Between each platen of a compression press and the specimen lies a loose plate that takes the wear. Each press has two, so plan for 300 a year.

The platens are flat, 100 mm across, and engraved with centring rings of 61 and 85 mm diameter; the plate should be centred by them. The specimen is a mortar or rock cylinder, 50 mm across and 100 mm high, pressed with 57 kN at worst. It must be easy to centre on the plate by eye.

The platens open to 142 mm. With both plates and the specimen in, at least 15 mm must stay free for the hands. Broken grit is crushed on the plate at every test, and both faces must stay flat and parallel.

A 60 mm square fits both rings: its sides lie just inside the 61 mm one and its corners just inside the 85 mm one. It leaves 5 mm round the specimen.

Two plates may take 27 mm of the opening. At 11 mm each they take 22 mm, and 20 mm stays free.

The load is modest, 57 kN on 1,963 mm² or 29 MPa, but the grit is not. So the plate is O1 tool steel, hardened to 58 HRC. It is laser-cut with 1 mm corner radii and ground on both faces after hardening, which makes them flat and parallel.

One face carries a 51 mm ring, 0.3 mm deep, whose inner edge frames the 50 mm specimen. The plain face goes against the platen.

The part in FreeCAD (millimetres):

```python
"""Bearing plate."""

import FreeCAD as App
import Part
from FreeCAD import Vector

RINGS, RING_W, RING_DEPTH = (51, 61, 85), 1, 0.3  # they centre the specimen, and a bearing plate by its sides and corners
PLATE_W = 60
PLATE_T = 11


def centring_ring(diameter, z):
    return Part.makeTorus(diameter / 2, RING_W / 2, Vector(0, 0, z + RING_W / 2 - RING_DEPTH))


plate = Part.makeBox(PLATE_W, PLATE_W, PLATE_T, Vector(-PLATE_W / 2, -PLATE_W / 2, 0))
upright = [e for e in plate.Edges if e.BoundBox.ZLength > PLATE_T / 2]
piece = plate.makeFillet(1, upright).cut(centring_ring(RINGS[0], PLATE_T))

result = piece
Part.show(result)
```
